The terminals at the back of an ion source need an earthed cover that screens the RF field and keeps the chamber's plasma away from them. Positions are radius and angle about the source's axis.
- Three M4 standoffs, 30 mm long, rise from the deck at 55 mm, 90° and every 120°.
- Live studs at up to 1,200 V reach 26 mm from the deck; keep at least 1 mm.
- The cover passes a ring of 216 mm bore and closes it.
- Five insulated leads, up to 8 mm thick, are already connected when the cover goes on. They leave at its edge.
- Two water tubes at 78 mm, 54.6° and 125.4°. They are the bare ends of the RF coil, 6.35 mm thick, and live. Their union nuts, 14.3 mm across flats, must pass through the cover.
- A gas inlet on the axis has a hexagon 16 mm across flats.
- It must not be possible to fit it wrongly.
- No load but its own weight. Vacuum, 150 °C bake. 120 a year.

With no load to carry, the cover is a flat disc of 2 mm 304L sheet, cut by laser. All its edges must then be deburred and broken by 0.2 to 0.3 mm, above all in the notches, where a sharp edge could cut a lead's insulation and short it to earth. It rests on the standoffs, 4 mm beyond the live studs, so 1,200 V meets 300 V/mm.

At 215 mm across it leaves 0.5 mm in the ring. Five notches, 8 mm wide and 8 mm deep, open at the edge. The cover can therefore go on after the leads, and an 8 mm lead fills its notch. A thinner one must be sleeved to 8 mm there, or it leaves a gap for the plasma.

The union nuts measure 14.3 / cos 30° = 16.5 mm over their corners, so the two water holes are 18 mm. That also keeps the live tubes (18 - 6.35) / 2 = 5.8 mm from the earthed cover. The inlet's hexagon measures 18.5 mm over its corners and gets a 20 mm hole. Larger openings would only let in more plasma.

All the holes and notches mirror about the 90° line, so the disc fits with either face up. The two water holes allow no other angle.

CAD program (build123d, mm):

```python
"""Back cover."""

from math import atan2, degrees, hypot, pi, radians, tan
from build123d import *

def spaced(count, first):
    return [first + 360 * i / count for i in range(count)]


CLEAR = {2.5: 2.9, 3: 3.4, 4: 4.5, 5: 5.5}
COMB_ANGLES = spaced(5, 90)
PORT_Z = 1
BASE_R = 108
COVER_R = BASE_R - 0.5
COVER_T = 2
COVER_SCREW = 4
COVER_SCREW_R = 55
COVER_ANGLES = spaced(3, 90)
GAS_PORT, TAIL_PORT, LEAD_PORT = 20, 18, 8  # the cover comes off over the nuts of the water unions
TUBE_BEND = 16
COIL_R, COIL_PITCH, COIL_TURNS, COIL_Z, COIL_LEAD = 85, 12, 6, 124, 30
TAIL_R, JOG_Z, JOG_ANGLE = 78, 88, 45  # the tails step inward, which leaves a spanner 30 of room at each union
COIL_OVERRUN = 7  # degrees that the coil runs past the 90° line, at each end
COIL_SWEEP = 360 * COIL_TURNS + 2 * COIL_OVERRUN


def polar(r, angle, z=0):
    return Rot(0, 0, angle) * Pos(r, 0, z)


def circle_of(r, angles, z=0):
    return [polar(r, a, z) for a in angles]


COIL_START = COMB_ANGLES[0] - COIL_OVERRUN
COIL_SLOPE = COIL_PITCH / (2 * pi * COIL_R)
COIL_ENDS = [(COIL_START, COIL_Z - COIL_PITCH * COIL_OVERRUN / 360, -1),
             (COIL_START + COIL_SWEEP, COIL_Z + COIL_PITCH * (COIL_TURNS + COIL_OVERRUN / 360), 1)]
LEAD_R = hypot(COIL_R, COIL_LEAD + TUBE_BEND)
JOG_DROP = (LEAD_R - TAIL_R) / tan(radians(JOG_ANGLE))


def coil_lead(angle, z, way):
    """The end of the helix, where it levels out, the corner, the two bends of the step inward, and the end of the tail."""
    end = polar(COIL_R, angle, z)
    level, corner = [(end * Pos(0, way * run, way * COIL_SLOPE)).position for run in (1, COIL_LEAD + TUBE_BEND)]
    side = degrees(atan2(corner.Y, corner.X))
    tail = [polar(r, side, height).position for r, height in ((LEAD_R, JOG_Z), (TAIL_R, JOG_Z - JOG_DROP), (TAIL_R, PORT_Z))]
    return end.position, level, corner, *tail


TAILS = [coil_lead(*end)[-1] for end in COIL_ENDS]
TAIL_PLACES = [Pos(t.X, t.Y) * Rot(0, 0, degrees(atan2(t.Y, t.X)) + 180) for t in TAILS]  # x points inward

with BuildPart() as p:
    with BuildSketch():
        Circle(COVER_R)
        Circle(GAS_PORT / 2, mode=Mode.SUBTRACT)
        with Locations(TAIL_PLACES):
            Circle(TAIL_PORT / 2, mode=Mode.SUBTRACT)
        with Locations(circle_of(COVER_R, COMB_ANGLES)):  # each is filled by one insulated lead
            SlotOverall(2 * LEAD_PORT, LEAD_PORT, mode=Mode.SUBTRACT)
        with Locations(circle_of(COVER_SCREW_R, COVER_ANGLES)):
            Circle(CLEAR[COVER_SCREW] / 2, mode=Mode.SUBTRACT)
    extrude(amount=COVER_T)

result = p.part
```
